Each of the four legs of a 42 kg drone is a 25 × 1.2 mm tube of 6061-T6. This part joins a leg to the underside of the frame.

Datum: the point where the leg's axis meets the level of the frame's flat underside. The frame itself ends 17 mm inboard of this point.

- The leg runs down and outward, 16.5 degrees off vertical. It is straight down to 102 mm along its axis, and its top may end anywhere above that.
- Two M5 bolts come down through the frame 32 mm inboard of the datum, 14 mm to the front and rear of it. They reach at least 14 mm below the underside.
- In a crash the leg should give first. It begins to bend at about 120 N m, and the joint must bear that.
- A bent leg must be replaceable in the field.
- Mud, spray and fertiliser.
- 6,000 a year.

A slanted tube seat under a level flange would be wasteful to mill from solid, so the part is investment-cast in A356 with a cored bore. Only the leg's seat and the bolt holes are machined.

The seat is 25.2 mm wide and 54 mm deep, and the leg's end stands on a step at its top, so landing loads don't hang on the cross bolt. One M4 through the barrel, 56 mm down the axis, holds the leg and lets it be changed, together with the skid and the second leg welded to it. The barrel is 31 mm outside: 120 N m over 1,648 mm³ gives 73 MPa.

When the foot is pushed up, the flange pivots on the frame's edge, only 15 mm from the bolts. They share 120 / 0.015 = 8 kN. So a bar thickens the 5 mm flange to 15 mm there, and gives each M5 a long thread in the soft casting. A 7 mm gusset joins the flange's inner end to the barrel.

The 22 mm core runs out at the top, so that it is held at both ends. Its mouth lies just outside the frame's edge, and left open it would let spray, fertiliser and mud run down inside the leg to the skid. So a headless plug of EPDM rubber, 23 mm across and 15 mm long, is pressed in from above before the socket is bolted on. The mouth slants by 22 × tan 16.5° = 6.5 mm across the bore. The plug goes in until its top is level with the flange on the frame's side, so that no puddle stands on it. On the outer side 8.5 mm of it still grip, and it ends 10 mm above the leg, so it stays in place when a leg is changed.

CAD program (OpenSCAD, mm):

```openscad
// Leg socket. z runs up the leg, whose end stands on the step in the bore.

$fn = 96;

RAIL_X = 149;
CLEAR = 4.5;  // M4
LEG_X = 181;
LEG_TILT = 16.5;
LEG_START = 22;
LEG_BOLT_Y = 14;
LEG_PIN = 56;
LEG_SOCKET_L = 76;
LEG_SOCKET_D = [42, 31];
LEG_FLANGE = [-45, 20, 44, 5];  // back, front, wide, thick
// under 110 MPa when the leg begins to bend
LEG_BOSS_D = 16;
LEG_BOSS_H = 15;
LEG_GUSSET = 7;
LEG_CORE = 22;
LEG_SEAT = 25.2;
LEG_BOLT_X = RAIL_X - LEG_X;
eps = 0.01;

// the plate's underside, seen from the leg socket
module on_flange() {
    rotate([0, LEG_TILT, 0]) children();
}

module rounded_rectangle(size, radius) {
    offset(r = radius)
        square([size.x - 2 * radius, size.y - 2 * radius], center = true);
}

module cross_rod(length, diameter) {
    translate([0, 0, -LEG_PIN])
        rotate([90, 0, 0])
            cylinder(d = diameter, h = length, center = true);
}

module sleeve() {
    collar = LEG_SOCKET_D[1] / 2 + 1.5;
    rotate_extrude()
        polygon([
            [0, -LEG_SOCKET_L],
            [collar, -LEG_SOCKET_L],
            [collar, 8 - LEG_SOCKET_L],
            [LEG_SOCKET_D[1] / 2, 8 - LEG_SOCKET_L],
            [LEG_SOCKET_D[1] / 2, -LEG_START - 14],
            [LEG_SOCKET_D[0] / 2, 10],
            [0, 10]
        ]);
}

module gusset() {
    x = LEG_FLANGE[0] + 3;
    z = 1 - LEG_FLANGE[3];
    corner = [x * cos(LEG_TILT) + z * sin(LEG_TILT),
              z * cos(LEG_TILT) - x * sin(LEG_TILT)];
    rotate([90, 0, 0])
        linear_extrude(LEG_GUSSET, center = true)
            polygon([corner, [0, -4], [0, -LEG_PIN], [-12, -LEG_PIN]]);
}

module leg_socket_outside() {
    back = LEG_FLANGE[0];
    front = LEG_FLANGE[1];
    wide = LEG_FLANGE[2];
    thick = LEG_FLANGE[3];
    difference() {
        union() {
            sleeve();
            cross_rod(34, 10);
            on_flange() {
                translate([(back + front) / 2, 0, -thick])
                    linear_extrude(thick + 1)
                        rounded_rectangle([front - back, wide], 6);
                // a bar for the two threads
                translate([LEG_BOLT_X, 0, -LEG_BOSS_H / 2])
                    rotate([90, 0, 0])
                        linear_extrude(wide, center = true)
                            rounded_rectangle([LEG_BOSS_D, LEG_BOSS_H], 1);
            }
            gusset();
        }
        // all above the plate's underside
        on_flange()
            translate([-100, -100, 0])
                cube([200, 200, 100]);
    }
}

module leg_socket_casting() {
    difference() {
        leg_socket_outside();
        // a rubber plug, 23 x 15, shuts its top
        translate([0, 0, -LEG_SOCKET_L - eps])
            cylinder(d = LEG_CORE, h = LEG_SOCKET_L + 20 + eps);
    }
}

difference() {
    leg_socket_casting();
    translate([0, 0, -LEG_SOCKET_L - 1])
        cylinder(d = LEG_SEAT, h = LEG_SOCKET_L - LEG_START + 1);
    cross_rod(40, CLEAR);
    // M5
    on_flange()
        for (k = [-1, 1])
            translate([LEG_BOLT_X, k * LEG_BOLT_Y, -LEG_BOSS_H - 1])
                cylinder(d = 5, h = LEG_BOSS_H + 2);
}
```
